Middle section of a servo motor's casing. It holds the stator, joins the two end castings and passes the winding's heat, about 50 W, to the air.

Depths from the front joint face, x and y from the shaft axis:
- Rear joint face at 96 mm.
- Each end casting enters with a register 90.96 mm across and 6 mm long, which carries an O-ring.
- Stator core: steel, 91.16 to 91.18 mm across, from 15.5 to 61.5 mm. It has no key and must be held against 8 Nm while the joint passes 100 °C.
- The air gap inside the stator is only 0.5 mm, so core and registers must share one axis.
- Four M4 tie screws run through at x ±28, y ±41 mm.
- The customer's four M8 screws, with 13 mm heads, are reached from behind on a 115 mm circle.
- Width at most 115 mm.
- 20,000 a year, used in splashing water.

I saw this part from a 6063-T6 extrusion. A casting would need draft, and one degree over 96 mm is 1.7 mm a side to bore away. The outline is the same along the whole length, and the channels for the tie screws come with it.

The stator seat and both registers are bored to 91 H7 in one chucking, which keeps the air gap even. The core is then 0.125 to 0.182 mm too large. Aluminium outgrows steel by about 0.00105 mm per kelvin on this diameter, so the loosest fit grips up to about 140 °C. For assembly the housing is heated to 150 °C and slipped over the core, until a land of 89 mm bore stops it at 15.5 mm.

The corners are hollowed to a 7 mm radius round the M8 screws. That clears their heads by 0.5 mm and leaves 5 mm of wall to the bore. The sides bulge to 102 mm overall.

CAD program (FreeCAD, mm):

```python
"""Housing."""

from math import cos, radians, sin, tan

import FreeCAD as App
import Part
from FreeCAD import Vector

FRAME = 100
MOUNT_CIRCLE = 115
HALF = FRAME / 2
MOUNT_XY = MOUNT_CIRCLE / 2 * cos(radians(45))
HOUSING_Z = 21
SHIELD_Z = 117
HOUSING_L = SHIELD_Z - HOUSING_Z
BULGE_R, SIDE_LEAN, LOBE, HOLLOW_R, TOP_FLAT = 51, 11.5, 31.5, 7, 27
BORE = 91
REGISTER_L = 6
TIE_X = 28
TIE_Y = 41
TIES = [(i * TIE_X, j * TIE_Y) for i, j in ((1, 1), (-1, 1), (-1, -1), (1, -1))]
CORE_Z = 36.5
LAND_D = 89
LAND = (REGISTER_L + 0.5, CORE_Z - HOUSING_Z)
HOUSING_BORE = [(BORE + 1, 0), (BORE, 1.2), (BORE, LAND[0]), (LAND_D, LAND[0]), (LAND_D, LAND[1]), (BORE, LAND[1]),
                (BORE, HOUSING_L - 1.2), (BORE + 1, HOUSING_L)]
RELIEF_W = 1.1
RELIEF_DEPTH = 0.2


def shape(points):
    """A face through the points, with the corners that have a radius rounded."""
    corners = []
    for i, (x, y, *radius) in enumerate(points):
        p = Vector(x, y, 0)
        if radius:
            r = radius[0]
            a = (Vector(*points[i - 1][:2]) - p).normalize()
            b = (Vector(*points[(i + 1) % len(points)][:2]) - p).normalize()
            half = a.getAngle(b) / 2
            reach = r / tan(half)
            middle = p + (a + b).normalize() * (r / sin(half) - r)
            corners.append([p + a * reach, middle, p + b * reach])
        else:
            corners.append([p])

    edges = []
    for i, corner in enumerate(corners):
        edges.append(Part.LineSegment(corners[i - 1][-1], corner[0]).toShape())
        if len(corner) == 3:
            edges.append(Part.Arc(*corner).toShape())
    return Part.Face(Part.Wire(edges))


def turned(section):
    points = [Vector(d / 2, 0, z) for d, z in section]
    face = Part.Face(Part.makePolygon(points + points[:1]))
    return face.revolve(Vector(0, 0, 0), Vector(0, 0, 1), 360)


def outline():
    """The casing: flat top, bulged sides, corners hollowed for the mounting screws."""
    apex, lean, wall = BULGE_R / cos(radians(SIDE_LEAN)), tan(radians(SIDE_LEAN)), MOUNT_XY - HOLLOW_R
    side = apex - LOBE * lean
    right = [((apex - HALF) / lean, -HALF), (LOBE, -side), (wall, 2 - side), (wall, -wall, HOLLOW_R), (side - 2, -wall), (side, -LOBE),
             (apex, 0, BULGE_R), (side, LOBE), (side - 2, wall), (wall, wall, HOLLOW_R), (wall, side - 0.5), (TOP_FLAT, HALF)]
    return right + [(-x, *rest) for x, *rest in reversed(right)]


housing = shape(outline()).extrude(Vector(0, 0, HOUSING_L))
housing = housing.cut(turned([(0, 0), *HOUSING_BORE, (0, HOUSING_L)]))
for x, y in TIES:
    housing = housing.cut(Part.makeCylinder(4.5 / 2, HOUSING_L, Vector(x, y, 0)))
housing = housing.cut(Part.makeCylinder(BORE / 2 + RELIEF_DEPTH, RELIEF_W, Vector(0, 0, LAND[1])))

result = housing.removeSplitter()
Part.show(result)
```
